Each cylinder of a pneumatic gripper has one end without a rod. This part seals that end and carries the rubber stop for the piston.

- Datum: end face of the cylinder block.
- Bore 60 mm, opened to 62 mm for the first 10.25 mm.
- A DIN 472 ring, 62 × 2, sits with its outer face 4.5 mm in.
- An air port enters through a 62 mm undercut centred 22 mm in; its ramp ends 16.8 mm in.
- Stop: rubber ring 34 × 20 × 3 mm, bonded on; the piston must meet it 23 mm in.
- O-ring 55 × 2.5.
- Up to 8 bar, pushing outward with 2,262 N.
- It must come out for new seals with simple tools, though nothing outside can be gripped.
- 400 a year.

Everything is round and concentric, so the plug is turned from 6061 bar, with spigot, seal groove and stop recess in one chucking.

Its 61.9 mm flange is 3.5 mm thick. Behind the ring that leaves 0.25 mm to the bore's shoulder, room for the ring to snap in; the air then presses the flange against it.

The O-ring groove is 56 mm at its root. That squeezes the 2.5 mm cord to 2 mm. The groove ends 15.7 mm from the block's face, clear of the port's ramp. Inward of the spigot, the last 4 mm are reduced to 48 mm, so air from the port can spread round the plug.

The stop sits in a 2 mm recess and stands 1 mm proud, which puts its face at 23 mm. An M6 thread in the back takes a screw as a puller; its pilot hole ends 4 mm short of the recess.

The part in FreeCAD (millimetres):

```python
"""Bore plug. Its inner end lies at z = 0, 22 mm in from the block's end face; z rises outward, toward that face."""

import FreeCAD as App
import Part
from FreeCAD import Vector

DOWN = Vector(0, 0, -1)
PITCH = {2.5: 0.45, 3: 0.5, 4: 0.7, 5: 0.8, 6: 1, 8: 1.25, 10: 1.5}
LEAD_IN = 0.3

BORE_D = 60
MOUTH_D = 62
GLAND_FLANGE = 3.5
GLAND_SPIGOT = 8
GLAND_RELIEF = 4
RELIEF_D = 48
PLUG_L = GLAND_FLANGE + GLAND_SPIGOT + GLAND_RELIEF
GLAND_GROOVE = (56, 6.3, 9.7)
DAMPER_D = 34
DAMPER_SEAT = 2
PULL_TAP = (Vector(0, 0, PLUG_L), 6, 7)


def barrel(d, z0, z1, start=LEAD_IN, end=LEAD_IN):
    """One diameter from z0 to z1, with a chamfer at either end; a negative chamfer opens a bore."""
    return [*([(d - 2 * start, z0)] if start else []), (d, z0 + abs(start)), (d, z1 - abs(end)), *([(d - 2 * end, z1)] if end else [])]


PLUG_OUTSIDE = [*barrel(RELIEF_D, 0, GLAND_RELIEF, end=0), *barrel(BORE_D - 0.06, GLAND_RELIEF, PLUG_L - GLAND_FLANGE, 0.6, 0),
                *barrel(MOUTH_D - 0.1, PLUG_L - GLAND_FLANGE, PLUG_L, 0)]
DAMPER_RECESS = barrel(DAMPER_D + 0.4, 0, DAMPER_SEAT, -LEAD_IN, 0)


def turned(outside, inside):
    """Revolves a profile about z."""
    points = [Vector(d / 2, 0, z) for d, z in [*outside, *reversed(inside)]]
    profile = Part.Face(Part.makePolygon(points + points[:1]))
    return profile.revolve(Vector(0, 0, 0), Vector(0, 0, 1), 360)


def groove(root_d, start, end, open_d):
    """A square groove from its root out, or in, to open_d."""
    return turned([(open_d, start), (open_d, end)], [(root_d, start), (root_d, end)])


def drill(at, d, depth):
    """A blind tapped hole. The thread is plain, with its pilot hole under it."""
    r = d / 2
    pitch = PITCH[d]
    thread = Part.makeCylinder(r, depth, at, DOWN)
    pilot = Part.makeCylinder(r - pitch / 2, depth + 2.5 * pitch, at, DOWN)
    return thread.fuse(pilot)


plug = turned(PLUG_OUTSIDE, [*DAMPER_RECESS, (0, DAMPER_SEAT), (0, PLUG_L)])
plug = plug.cut(groove(*GLAND_GROOVE, MOUTH_D))
plug = plug.cut(drill(*PULL_TAP))

result = plug.removeSplitter()
Part.show(result)
```
